Wire from 0.02 to 1 mm is gripped between a fixed finger and this moving jaw (400 a year), which a rod pushes shut with 63 N and pulls back 6 mm with up to 223 N, ten million times. From the rod axis and the mounting cap's front, with the jaw shut: its guide walls stand 8 and 2.97 mm to one side, between plates 8 mm apart that end at 33.5 mm, and the finger's face is slanted at 45° and points at the axis at 52.7 mm, its tip lying 1.8 mm off. The rod ends in a 13 mm collar with its face 5.7 mm behind the datum, then a neck 3.6 mm thick and 3.7 mm long and a button 6.4 mm across and 2.5 mm long; a hand lever pushes on a 1.5 x 6 mm pin, 36.9 mm ahead and 5.3 mm off the axis.

Millions of rubbing cycles call for hard running and gripping faces. The slide is milled from O1 tool steel, hardened through and ground.

It is 7.94 mm high and 4.94 mm wide, which leaves 0.06 mm of play between the plates and 0.09 mm between the walls. Ahead of the plates it widens to the axis, so its gripping face covers the finger to the tip.

That face is ground at 44.75° instead of 45°. It meets the finger near the tip first, where the finest wire can be held, and beds down as the finger flexes.

At the rear, a fork 3.5 mm thick with a 4 mm slot drops over the neck from the side, and a 3.3 mm notch takes the button. Beside the notch, 3.6 mm of solid metal carries the off-centre pull. The lever's pin sits in a 1.55 mm hole, 3.9 mm deep, with room for a bonded joint after hardening.

CAD program (FreeCAD, mm):

```python
"""Slide. The moving jaw. Its fork takes the coupling's neck, and the notch ahead of the fork takes the button."""

import FreeCAD as App
import Part
from FreeCAD import Vector
from math import cos, radians, sin, tan

BODY_D = 33
BARREL_L = 29
EDGE = 0.3                                  # edge breaks and lead-ins
STROKE = 6
PORT_BOSS_L = 7.5
PISTON_AT = PORT_BOSS_L + STROKE
ROD_END = 25.7
COLLAR_L = 2.6
NECK_D, NECK_L = 3.6, 3.7
COUPLING_AT = PISTON_AT + ROD_END
CAP_L = 18.5
FINGER_AT = BARREL_L + CAP_L
NOSE_T = 8
NOSE_FAR = -8
JAW_ANGLE, JAW_X = 45, 52.7                 # the gripping faces' slant, and where their line crosses the axis
TAPER_FROM, TAPER_ANGLE = 42, 20            # the underside of both jaws rises to the tip
SLIDE_W, SLIDE_GAP = 5, 0.03                # its running play
SLIDE_T = NOSE_T - 2 * SLIDE_GAP
SLIDE_NEAR, SLIDE_FAR = NOSE_FAR + SLIDE_GAP, NOSE_FAR + SLIDE_W - SLIDE_GAP
SLIDE_REAR = COUPLING_AT + COLLAR_L - FINGER_AT
FORK_L, FORK_Y, FORK_SLOT = NECK_L - 0.2, 1.7, NECK_D + 0.4
NOTCH_W, NOTCH_Y, NOTCH_R = 3.3, -4.4, 0.5
HEAD_X, HEAD_Y, HEAD_R = 41.2, 0, 1.4
TIP_X, TIP_R = 51.4, 0.5
FACE_ANGLE, FIRST_TOUCH_Y = JAW_ANGLE - 0.25, -2.2   # its face meets the finger tip first, and lies flat under the spring
BEVEL_W, BEVEL_ANGLE = 1.6, 15
SLIDE_PIN = (36.9, -5.3)                    # 0.4 clear of the lever when shut, so the whole spring reaches the wire
PIN_HOLE_D, PIN_HOLE_DEPTH = 1.55, 3.9      # the pin is bonded in after hardening
DRILL_POINT = 0.3                           # height of a drill's point over its diameter


def on_jaw(y):
    """The point of the finger's gripping face at y."""
    return (JAW_X + y / tan(radians(JAW_ANGLE)), y)


def on_face(y):
    """The point of the slide's gripping face at y."""
    return (on_jaw(FIRST_TOUCH_Y)[0] + (y - FIRST_TOUCH_Y) / tan(radians(FACE_ANGLE)), y)


def prism(points, run):
    """The prism through points that extends by run to both sides of them."""
    face = Part.Face(Part.makePolygon(points + points[:1]))
    return face.translated(run * -1).extrude(run * 2)


def block(corners, height):
    """A prism about z = 0 through corners (x, y), or (x, y, radius) where rounded."""
    solid = prism([Vector(corner[0], corner[1], 0) for corner in corners], Vector(0, 0, height))
    for x, y, radius in (corner for corner in corners if len(corner) == 3):
        edges = [e for e in solid.Edges if e.CenterOfMass.isEqual(Vector(x, y, 0), 1e-4)]
        solid = solid.makeFillet(radius, edges)
    return solid


def blind_hole(d, depth, mouth):
    """The room of a drilled hole that runs down from its mouth."""
    down = Vector(0, 0, -1)
    bore = Part.makeCylinder(d / 2, depth, mouth, down)
    point = Part.makeCone(d / 2, 0, DRILL_POINT * d, mouth + down * depth, down)
    return bore.fuse(point)


SLIDE_PLAN = [(SLIDE_REAR, SLIDE_NEAR), (*on_face(SLIDE_NEAR), TIP_R), (TIP_X, (TIP_X - on_face(0)[0]) * tan(radians(FACE_ANGLE)), TIP_R),
              (TIP_X, HEAD_Y, TIP_R), (HEAD_X, HEAD_Y), (HEAD_X, SLIDE_FAR, HEAD_R),
              (SLIDE_REAR + FORK_L, SLIDE_FAR), (SLIDE_REAR + FORK_L, FORK_Y), (SLIDE_REAR, FORK_Y)]
TAPER_RUN = JAW_X - TAPER_FROM
TAPER_SIDE = [(TAPER_FROM, -NOSE_T / 2), (JAW_X, -NOSE_T / 2), (JAW_X, -NOSE_T / 2 + TAPER_RUN * tan(radians(TAPER_ANGLE)))]

notch_x, top = SLIDE_REAR + FORK_L, SLIDE_T / 2
notch = [(notch_x, FORK_Y), (notch_x, NOTCH_Y, NOTCH_R), (notch_x + NOTCH_W, NOTCH_Y, NOTCH_R), (notch_x + NOTCH_W, FORK_Y)]
along_jaw = Vector(cos(radians(JAW_ANGLE)), sin(radians(JAW_ANGLE)), 0)
across_jaw = Vector(-along_jaw.y, along_jaw.x, 0)
drop = BEVEL_W * tan(radians(BEVEL_ANGLE))
bevel = [(BEVEL_W, 0), (-BEVEL_W, 0), (-BEVEL_W, -2 * drop)]

slide = block(SLIDE_PLAN, top)
slide = slide.cut(block(notch, NOSE_T))

slot_r = FORK_SLOT / 2
slot_end = Part.Arc(Vector(SLIDE_REAR, 0, -slot_r), Vector(SLIDE_REAR, -slot_r, 0), Vector(SLIDE_REAR, 0, slot_r)).toShape()
slot_sides = Part.makePolygon([Vector(SLIDE_REAR, 0, slot_r), Vector(SLIDE_REAR, FORK_SLOT, slot_r),
                               Vector(SLIDE_REAR, FORK_SLOT, -slot_r), Vector(SLIDE_REAR, 0, -slot_r)])
slot = Part.Face(Part.Wire([slot_end, *slot_sides.Edges])).extrude(Vector(FORK_L, 0, 0))
slide = slide.cut(slot)

slot_mouth = [Vector(SLIDE_REAR + FORK_L / 2, FORK_Y, z) for z in (-slot_r, slot_r)]
slide = slide.makeChamfer(EDGE, [e for e in slide.Edges if any(e.CenterOfMass.isEqual(p, 1e-4) for p in slot_mouth)])

slide = slide.cut(prism([Vector(x, 0, z) for x, z in TAPER_SIDE], Vector(0, BODY_D, 0)))
slide = slide.cut(prism([Vector(JAW_X, 0, top + z) + across_jaw * x for x, z in bevel], along_jaw * BODY_D))
slide = slide.cut(blind_hole(PIN_HOLE_D, PIN_HOLE_DEPTH, Vector(*SLIDE_PIN, top)))

result = slide.removeSplitter()
Part.show(result)
```
